- Lifts one corner of a four-rotor camera drone; turns anticlockwise seen from above.
- Must give 8.6 N at 8,750 rpm for no more than 0.12 N·m, and hover economically at 3.5 N.
- Neighbouring rotor axes are 276 mm away, with propellers of the same size. Those turn clockwise: their propellers are mirror images of this one, on motors with the same seat and lugs.
- Datum: the motor's flat seat, 12.4 mm across. An M6 stud rises 12.5 mm from it. Two lugs, 3.4 mm wide and 2.5 mm high, stand opposite each other from radius 6.2 to 9.6 mm.
- A cap nut clamps from above. Its seat is 13.5 mm across, with a spigot 9 mm in diameter and 2.5 mm long below it; it needs at least 6 mm of thread.
- Owners fit and replace it by hand. It meets grass and sun.
- 40,000 a year.

Hover economy asks for the largest disc that fits. At 254 mm across, the tips stay 22 mm from the next rotor's. Two blades with a pitch near 110 mm suit the speed.

I mould it in PA6 with 30% glass: stiff enough to hold its twist, and cheap enough to replace after a crash. Seen from above, the blade is widest, 26 mm, at about a third of the radius. Each blade lifts 4.3 N, about 80 mm outside the hub, so its root takes 0.34 N·m; it is 4 mm thick there and thins to 1 mm at the tip. The edges are 0.8 mm blunt so that the mould fills, and the parting follows them.

The hub is 14.5 mm across and 8 mm high. A 10 mm recess in its top lets the nut's spigot in, which leaves 7 mm of thread engaged. Slots in its underside take the lugs: 0.12 N·m is about 9 N on each, so drive doesn't rely on friction.

The clockwise propeller fits this motor too: swapped, it pushes its corner down and overturns the drone at take-off. So each blade has "CCW" and an arrow on its upper face, about 25 mm from the axis, 4 mm high and raised 0.2 mm; the arrow points to the leading edge. I have asked the clockwise propeller's designer for "CW" and an arrow in the same place. The airframe doesn't show which way a motor turns either, so I have asked its designer for a matching arrow and letters beside each one, of the same size.

The part in CadQuery (millimetres):

```python
"""Anticlockwise propeller."""

import math
import cadquery as cq

DRAFT = 1
LEAD_IN = 0.4
PROP_SEAT = 29.8
LUG_R, LUG_W, LUG_TOP = (6.2, 9.6), 3.4, 32.3
HUB_D, HUB_H, HUB_BORE = 14.5, 8, 6.1
BLADE_ROWS = [  # radius; leading and trailing edge; their heights over the hub's middle; thickness
    (4.5, 4, -4, 0, 0, 4.2),
    (11, 5.6, -5.4, 2.2, -1.7, 3.8),
    (21, 10.4, -9.4, 5.8, -5, 3.2),
    (32, 11.9, -13.4, 6.7, -6, 2.9),
    (46, 11.8, -14.2, 5.6, -4.7, 2.7),
    (62, 11.3, -13.2, 4.1, -2.9, 2.4),
    (80, 10, -11.3, 2.8, -1.8, 2),
    (100, 7.5, -8.4, 1.6, -1.1, 1.6),
    (115, 5.2, -6, 0.9, -0.7, 1.3),
    (123, 3.5, -4.2, 0.5, -0.5, 1.1),
    (127, 1.2, -1.8, 0.2, -0.2, 1),
]
BLADE_LAND = 0.8  # the edges are blunt enough to fill
BLADE_STATIONS = (4.5, 7.5, 11, 15, 20, 26, 32, 39, 47, 56, 66, 77, 88, 99, 108, 115, 120, 123.5, 125.7, 127)
HUB_RECESS = (10, 2.8)
LETTER_C = [(2.6, 1.3), (2.6, 2), (0.8, 2), (0, 1.2), (0, -1.2), (0.8, -2), (2.6, -2), (2.6, -1.3), (1.1, -1.3), (0.7, -0.9), (0.7, 0.9), (1.1, 1.3)]
LETTER_W = [(0, 2), (0.95, -2), (1.7, -2), (2.2, -0.2), (2.7, -2), (3.45, -2), (4.4, 2), (3.65, 2), (3.05, -0.5), (2.6, 1.2), (1.8, 1.2), (1.35, -0.5), (0.75, 2)]
ARROW = [(1.1, -2), (1.9, -2), (1.9, 0.2), (3, 0.2), (1.5, 2), (0, 0.2), (1.1, 0.2)]  # toward the leading edge
MARK = ((17, LETTER_C), (20.5, LETTER_C), (24, LETTER_W), (30, ARROW))  # the radius at which each starts
MARK_RISE = 0.2


def along(rows, x):
    """The sizes at x, on smooth curves through the rows."""
    x = min(max(x, rows[0][0]), rows[-1][0])
    k = min(sum(row[0] <= x for row in rows), len(rows) - 1) - 1
    before, a, b, after = rows[max(k - 1, 0)], rows[k], rows[k + 1], rows[min(k + 2, len(rows) - 1)]
    step = b[0] - a[0]
    t = (x - a[0]) / step
    lead = t * (1 - t) ** 2 * step / (b[0] - before[0]) * (k > 0)
    trail = t * t * (t - 1) * step / (after[0] - a[0]) * (k + 2 < len(rows))
    return [p + t * t * (3 - 2 * t) * (q - p) + lead * (q - o) + trail * (r - p) for o, p, q, r in zip(before[1:], a[1:], b[1:], after[1:])]


def lean(height, angle=DRAFT):
    return abs(height) * math.tan(math.radians(angle))


def turned(points):
    """A body of revolution from (radius, height over the plane) points."""
    return cq.Workplane("XZ").polyline(points).close().revolve(360, (0, 0), (0, 1))


def blade_sections(hand):
    """Each station's leading and trailing edge, half way up their lands, and its thickness. hand 1 turns clockwise from above."""
    for r in BLADE_STATIONS:
        lead, trail, lead_z, trail_z, thick = along(BLADE_ROWS, r)
        yield cq.Vector(r, -hand * lead, lead_z + HUB_H / 2), cq.Vector(r, -hand * trail, trail_z + HUB_H / 2), thick


hand = -1

sections = []
for lead, trail, thick in blade_sections(hand):
    crown = thick - BLADE_LAND
    belly = crown * 0.5 / (1 + (lead.x / 16) ** 2) + 0.03 * crown
    back, face = (
        [
            lead + (trail - lead) * t + cq.Vector(0, 0, way * (BLADE_LAND / 2 + rise * swell))
            for t, swell in ((0, 0), (0.1, 0.62), (0.35, 1), (0.7, 0.66), (1, 0))
        ]
        for way, rise in ((1, crown - belly), (-1, belly))
    )
    sections.append(
        cq.Wire.assembleEdges(
            [
                cq.Edge.makeSpline(back),
                cq.Edge.makeLine(back[-1], face[-1]),
                cq.Edge.makeSpline(face[::-1]),
                cq.Edge.makeLine(face[0], back[0]),
            ]
        )
    )
blade = cq.Workplane(obj=cq.Solid.makeLoft(sections))

mark = cq.Workplane("XY")  # it follows the blade's upper face
for x, shape in MARK:
    mark = mark.polyline([(x + u, v) for u, v in shape]).close()
mark = mark.extrude(14).intersect(blade.translate((0, 0, MARK_RISE)))
blade = blade.union(mark)

r, slope = HUB_D / 2, lean(HUB_H / 2)
prop = (
    turned([(0, 0), (r - slope, 0), (r, HUB_H / 2 + 0.2), (r - slope, HUB_H), (0, HUB_H)])
    .union(blade)
    .union(blade.rotate((0, 0, 0), (0, 0, 1), 180))
)

# the bore, with the chamfer at its mouth and the recess on top
bore, recess, floor = HUB_BORE / 2, HUB_RECESS[0] / 2, HUB_H - HUB_RECESS[1]
prop = prop.cut(
    turned(
        [
            (0, -0.3),
            (bore + LEAD_IN + 0.3, -0.3),
            (bore, LEAD_IN),
            (bore, floor),
            (recess, floor),
            (recess + lean(HUB_H + 1 - floor, DRAFT / 2), HUB_H + 1),
            (0, HUB_H + 1),
        ]
    )
)

# the slots for the lugs
y0, y1 = LUG_R[0] - 0.2, r + 1
slots = (
    cq.Workplane("XY", origin=(0, 0, -1))
    .pushPoints([(0, (y0 + y1) / 2), (0, -(y0 + y1) / 2)])
    .rect(LUG_W + 0.3, y1 - y0)
    .extrude(LUG_TOP - PROP_SEAT + 0.3 + 1, taper=DRAFT)
)
prop = prop.cut(slots)

result = prop
```
